Design the moving half of a drone arm's folding joint, 600 a year. It holds the outer tube and swings down 90 degrees. The datum is the centre of the joint face, with x outward and z up.

- Fixed half: flat face at x = 0, with a 14.2 mm slot below for your hinge. The slot's floor is at x = -6.5, and its cheeks stand out to x = 6.5 below z = -22.5. A 6 mm pin lies across at z = -29, in a bush 8 mm outside and 10 mm long.
- Tube: 34.9 mm outside, glued in, starting at x = 3, with an M4 cross bolt at x = 40.
- Latch: 10 mm wide, on a 4 mm cross pin at x = 13.5, z = 30. Its 6.6 mm spring stands at x = 24.5 with its foot at z = 19.6.
- Folded stop: a 20 mm buffer meets the underside at z = -19.5, centred on x = 41.
- A 10 mm cable sleeve passes through.

The rotor lifts 144 N at x = 380. It works in spray and dust.

Lift closes the joint, so the end face has to be flat and parallel to the hinge bore. I mill the lug from 6061-T6 so that both stay true to the tube's socket.

The collar is 39 mm across, which puts its underside where the buffer expects it. The socket is 35.25 mm in bore and 45 mm deep, and leaves a wall of 1.9 mm above and below, and 1.5 mm at the side flats. Just outside its floor the moment is 144 N x 377 mm = 54 N m, or 28 MPa. A 30 mm bore through the last 3 mm stops the tube and passes the sleeve; its chamfered edge is kind to the cable.

Below, a 14 mm tongue runs in the 14.2 mm slot and holds the bush. It ends at x = 30, because the buffer's contact begins at 31. Above, a 20 mm crest with a 10.3 mm slot carries the latch pin on both sides, and a shallow seat keeps the spring in place.

The model, in OpenSCAD:

```openscad
// Fold lug.

$fn = 96;
eps = 0.01;

BOLT_HOLE = 4.3;  // M4 cross bolts, close series; a jig keeps an arm square while its glue cures, and its locknuts are only snugged, to 0.8 N m
LUG_D = 39;
LUG_L = 48;
LUG_FLAT = 19.1;
LUG_HEAD = 30;
LUG_BOLT_X = 40;
SOCKET_DEPTH = 45;
FOLD_WAY_D = 30;
FOLD_WAY_EDGE = 1;
HINGE_Z = -29;
BUSH_D = 8;
KNUCKLE_R = 6.3;
KEEL_R = 6.5;
HEEL_END = [12, -32.5];
KEEL_END_Z = -22.5;
TONGUE_W = 14;
BLEND_R = 3.3;
LEAD_IN = 0.5;
CREST_W = 20;
CREST_Z = 35;
CREST_BEVEL = 7;
LATCH_SLOT = 10.3;
LATCH_FLOOR = 20.6;
LATCH_X = 13.5;
LATCH_Z = 30;
DOWEL_D = 4;
SPRING_X = 24.5;
SPRING_SEAT_D = 7.2;
SPRING_FOOT = 19.6;
TUBE_BORE = 35.25;  // takes the largest drawn tube

KEEL_Z = HINGE_Z - KEEL_R;

// Across the arm: the collar with its two flats.
module collar_section(d, flat, keel = 0) {
    offset(r = -BLEND_R) offset(delta = BLEND_R) {
        intersection() {
            circle(d = d);
            square([2 * flat, 2 * d], center = true);
        }
        if (keel > 0) {
            translate([-keel / 2, KEEL_Z]) square([keel, -KEEL_Z]);
            translate([-CREST_W / 2, 0]) square([CREST_W, CREST_Z]);
        }
    }
}

// Half a barrel round the hinge, pointing along -x; its upper quarter is a bevel that the cutter can reach.
module knuckle_section(r) {
    translate([0, HINGE_Z])
        polygon(concat(
            [[1, 0], [0, r], [-r * tan(22.5), r]],
            [for (a = [135 : 3.75 : 270]) r * [cos(a), sin(a)]]
        ));
}

// The bore through the lug, along x.
module bore() {
    rotate([0, 90, 0]) rotate_extrude() polygon([
        // for the leads, with a chamfer where they run over the joint face
        [0, -eps],
        [FOLD_WAY_D / 2 + FOLD_WAY_EDGE + eps, -eps],
        [FOLD_WAY_D / 2, FOLD_WAY_EDGE],
        [FOLD_WAY_D / 2, LUG_L - SOCKET_DEPTH],
        // for a tube, with its lead-in
        [TUBE_BORE / 2, LUG_L - SOCKET_DEPTH],
        [TUBE_BORE / 2, LUG_L - LEAD_IN],
        [TUBE_BORE / 2 + LEAD_IN + eps, LUG_L + eps],
        [0, LUG_L + eps]
    ]);
}

DOWEL_SEAT = DOWEL_D - 0.03;
LUG_BEVEL = [[LATCH_X + 5, CREST_Z], [LUG_HEAD, CREST_Z - CREST_BEVEL]];
LUG_KEEL = [[LUG_HEAD, KEEL_END_Z], HEEL_END, [0, HINGE_Z - KNUCKLE_R]];

// The head with its crest and keel, trimmed to its outline seen along y.
module head() {
    intersection() {
        rotate([90, 0, 90]) linear_extrude(LUG_HEAD)
            collar_section(LUG_D, LUG_FLAT, TONGUE_W);
        rotate([90, 0, 0]) linear_extrude(2 * LUG_D, center = true)
            polygon(concat([[0, CREST_Z]], LUG_BEVEL, LUG_KEEL));
    }
}

difference() {
    union() {
        rotate([90, 0, 90]) linear_extrude(LUG_L)
            collar_section(LUG_D, LUG_FLAT);
        head();
        rotate([90, 0, 0]) linear_extrude(TONGUE_W, center = true)
            knuckle_section(KNUCKLE_R);
    }

    // latch slot and spring seat
    translate([-LUG_L, -LATCH_SLOT / 2, LATCH_FLOOR])
        cube([2 * LUG_L, LATCH_SLOT, CREST_Z]);
    translate([SPRING_X, 0, SPRING_FOOT])
        cylinder(d = SPRING_SEAT_D, h = 2);

    bore();

    // hinge bush, latch dowel and cross bolt
    for (hole = [[0, HINGE_Z, BUSH_D], [LATCH_X, LATCH_Z, DOWEL_SEAT], [LUG_BOLT_X, 0, BOLT_HOLE]])
        translate([hole[0], 0, hole[1]]) rotate([90, 0, 0])
            cylinder(d = hole[2], h = 2 * LUG_D, center = true);
}
```
